Under the floor of a small combat robot, a motor bell shows through a window and must be kept from fingers and blades while still getting air. The window is 37 x 20 mm, its long side along the motor's axis. The bell is 27.5 mm across, its axis 13 mm above the floor's underside, so it reaches 0.75 mm below that face; it spins at about 35,500 rpm. From the window's centre, the motor runs from 18.5 mm one way to 17.5 mm the other. Beyond that second end the 2 mm floor has two 2.1 mm holes, 22 mm from the centre and 14 mm apart. To tighten its belt, the motor slides up to 0.6 mm either way, square to its axis. Its bracket's screws slide with it; their 7 mm washers lie against the floor's underside, centred 16 mm to either side of the motor's axis. The arena floor is about 10 mm below. Two a year are made.

The guard must cover the window, stay off the bell and keep well above the arena floor. I print it in PA12 as a shallow plate, 46 x 23.4 x 3.8 mm, which overlaps the window by 1.7 mm along each side for glue. It can't be wider: the washers come to 11.9 mm from the window's middle line, and the guard reaches 11.7 mm. It runs further past the end with the two holes, where 1.8 mm pegs locate it. A round hollow of 14.75 mm radius leaves 1 mm round the bell, or 0.7 mm at the hollow's edge when the motor has slid all the way, and 2 mm of nylon beneath it. Five slots, 14 x 2 mm, let air through and are too narrow for a finger. The lower edges have 2 mm chamfers, so that they ride over debris.

CAD program (CadQuery, mm):

```python
"""Motor guard.

x runs along the motor's axis, toward the peg holes; z = 0 is the floor's underside, z up.
The window's centre is at x = 16.5, y = 54.7.
"""

from math import asin, cos, pi, sqrt
import cadquery as cq

FRAME_T = 26
HALF_T = FRAME_T / 2
BELT_PITCH = 3
BELT_TEETH = 67
BELT_LAND = 0.38
BELT_TOOTH = [(0.35, 1.1), (0.62, 0.92), (0.83, 0.55), (1.05, 0)]
MOTOR_TEETH = 20
DRUM_PULLEY_D = 35.2
DRUM_PITCH_R, MOTOR_PITCH_R = DRUM_PULLEY_D / 2 + BELT_TOOTH[0][1] + BELT_LAND, MOTOR_TEETH * BELT_PITCH / (2 * pi)
CENTRES = BELT_PITCH * BELT_TEETH / 4
for _ in range(8):
    BELT_LEAN = asin((DRUM_PITCH_R - MOTOR_PITCH_R) / CENTRES)
    BELT_RUN = (BELT_PITCH * BELT_TEETH - DRUM_PITCH_R * (pi + 2 * BELT_LEAN) - MOTOR_PITCH_R * (pi - 2 * BELT_LEAN)) / 2
    CENTRES = BELT_RUN / cos(BELT_LEAN)
MOTOR_D = 27.5
MOTOR_L = 36
MOTOR_Z = -2
MOTOR_Y = sqrt(CENTRES**2 - MOTOR_Z**2)
BRACKET_X = -5
BRACKET_T = 6
MOTOR_X = BRACKET_X + BRACKET_T / 2
COVER_T = 2
FLOOR_WINDOW = (MOTOR_L + 1, 20, 3)  # room for the weapon motor
WINDOW_AT = (MOTOR_X + FLOOR_WINDOW[0] / 2, MOTOR_Y)
BELLY, BELLY_GAP, BELLY_SLOT = (MOTOR_L + 10, 23.4, 3.8), 1, (14, 2)  # the guard under that window
BELLY_X = WINDOW_AT[0] + 2.5
BELLY_PEGS, PEG_HOLE = [(BELLY_X + 19.5, MOTOR_Y + k * 7) for k in (-1, 1)], 2.1

guard = (
    cq.Workplane("XY", origin=(BELLY_X, MOTOR_Y, -BELLY[2]))
    .box(*BELLY, centered=(True, True, False))
    .edges("|Z")
    .fillet(3)
    .faces("<Z")
    .edges()
    .chamfer(2)
)

motor = (
    cq.Workplane("YZ", origin=(MOTOR_X + 2, MOTOR_Y, MOTOR_Z + HALF_T + COVER_T))
    .circle(MOTOR_D / 2 + BELLY_GAP)
    .extrude(MOTOR_L - 1)
)
slots = (
    cq.Workplane("XY", origin=(BELLY_X, MOTOR_Y, 0))
    .rarray(6, 1, 5, 1)
    .slot2D(*BELLY_SLOT, 90)
    .extrude(-BELLY[2])
)
pegs = cq.Workplane("XY").pushPoints(BELLY_PEGS).circle(PEG_HOLE / 2 - 0.15).extrude(COVER_T - 0.3)

result = guard.cut(motor).cut(slots).union(pegs)
```
